A portable 100 kg hoist hangs by a hook on top. This part joins the hook to the housing. Heights are in mm from the plane of the two bolts below.

- Housing: two M8 bolts, 35 to either side of the hook's axis, each across a pair of lugs 20 apart. The lugs begin at least 22 from the hook's axis.
- Below: the housing's top at −12.5, and a sill between the lugs at −9.
- Hook: 12 mm shank, 20 long below its shoulder. A nut 12 high sits flush with the shank's end, 23 across for its upper 4 and 18 below. That leaves 8 between shoulder and nut.
- The hook must turn endlessly by hand.
- Strength: 4.5 kN, four times the heaviest load together with the hoist's own 15.4 kg.
- Overall height is scarce, so the hook should sit low.
- 4,000 a year.

All the load passes through this piece as bending between two bolts, so it is drop-forged from 42CrMo4 and tempered. The die parts in the plane of the bolts, with 6° of draft to both sides.

To keep the hook low, its nut turns inside the block, in a 23.6 mm bore open below. The ceiling over the nut is 7.5 mm thick at the shank, which leaves 0.5 mm of play in the hook's 8 mm, so that it swivels freely. The nut's end then clears the housing by 1 mm.

The middle is 34 × 36 mm and fits between the lugs. An arm on each side ends in an eye of 23.5 mm, faced to 19.2 mm for the 20 mm gap and drilled 8.2 mm.

At 4.5 kN each bolt holds 2.25 kN. The middle is bent by 2,250 × (35 − 5.6) = 66 N m. The section beside the bore has roughly 270 mm³, so it sees about 245 N/mm².

CAD program (CadQuery, mm):

```python
"""Hook block. The hook's axis is the z axis, and the plane of the two bolts lies at z = 86."""

from math import radians, tan
import cadquery as cq

LUG_X = (10, 21)
BOLT_Y = 35
BOLT_Z = 86
BOLT_HOLE = 8.2
SHANK_D = 12
FORGE_DRAFT, FORGE_STOCK = 6, 1.2
BLOCK_Z, BLOCK_CEILING, BLOCK_PLAN, BLOCK_BOSS, BLOCK_EYE = (79.5, 94), 7.5, (34, 36), (15, 3), (23.5, 19.2)  # boss and eye: diameter and length
NUT_D = (23, 18)

BOLTS = [(y, BOLT_Z) for y in (-BOLT_Y, BOLT_Y)]


def bolt_rounds(d, start, end):
    """Rounds of diameter d on the axes of the two bolts, from x = start to x = end."""
    return cq.Workplane("YZ", origin=(start, 0, 0)).pushPoints(BOLTS).circle(d / 2).extrude(end - start)


def block_forging():
    """Parted in the plane of the two bolts, with stock on the ends of its eyes."""
    (low, top), (eye, length), slope = BLOCK_Z, BLOCK_EYE, tan(radians(FORGE_DRAFT))
    back, end = top - BLOCK_BOSS[1], length / 2 + FORGE_STOCK

    quarter = [(BLOCK_PLAN[0] / 2, BLOCK_PLAN[1] / 2), (length / 2 - 0.6, BLOCK_PLAN[1] / 2), (length / 2 - 0.6, BOLT_Y)]
    corners = [(sx * x, sy * y) for sx, sy in ((1, 1), (-1, 1), (-1, -1), (1, -1)) for x, y in quarter[::sx * sy]]
    plan = (
        cq.Sketch()
        .polygon(corners + corners[:1])
        .vertices("not (<X or >X or <Y or >Y)")
        .fillet(2.5)
        .reset()
        .vertices("<X or >X")
        .fillet(4)
        .reset()
        .vertices("<Y or >Y")
        .fillet(3)
        .reset()
    )

    # the ends of the eyes slope away from the parting plane
    wedge = [(s * (end + (eye / 2 - abs(z)) * slope), BOLT_Z + s * z) for s in (1, -1) for z in (-eye, 0, eye)]
    eyes = (
        bolt_rounds(eye, -length, length)
        .intersect(cq.Workplane("XZ").polyline(wedge).close().extrude(2 * BOLT_Y, both=True))
        .edges()
        .filter(lambda e: e.geomType() == "ELLIPSE")
        .fillet(2)
    )

    parting = cq.Workplane("XY", origin=(0, 0, BOLT_Z))
    lower = parting.placeSketch(plan).extrude(low - BOLT_Z, taper=FORGE_DRAFT).faces("<Z").edges().fillet(2)
    upper = parting.placeSketch(plan).extrude(back - BOLT_Z, taper=FORGE_DRAFT).faces(">Z").edges().fillet(2)
    boss = (
        cq.Workplane("XY", origin=(0, 0, back))
        .circle(BLOCK_BOSS[0] / 2 + BLOCK_BOSS[1] * slope)
        .extrude(BLOCK_BOSS[1], taper=FORGE_DRAFT)
        .faces(">Z")
        .edges()
        .fillet(1)
    )
    return (
        lower.union(upper)
        .union(boss)
        .edges(cq.selectors.NearestToPointSelector((0, 0, back)))  # foot of the boss
        .fillet(2)
        .union(eyes)
    )


low, top = BLOCK_Z
hook_block = block_forging()
for s in (-1, 1):
    hook_block = hook_block.cut(bolt_rounds(BLOCK_EYE[0] + 2, s * BLOCK_EYE[1] / 2, s * LUG_X[1]))
hook_block = (
    hook_block.cut(bolt_rounds(BOLT_HOLE, -LUG_X[0], LUG_X[0]))
    .cut(cq.Workplane("XY", origin=(0, 0, low)).circle((SHANK_D + 0.3) / 2).extrude(top - low))
    .cut(cq.Workplane("XY", origin=(0, 0, low - 1)).circle((NUT_D[0] + 0.6) / 2).extrude(top - BLOCK_CEILING - low + 1))
)

result = hook_block
```
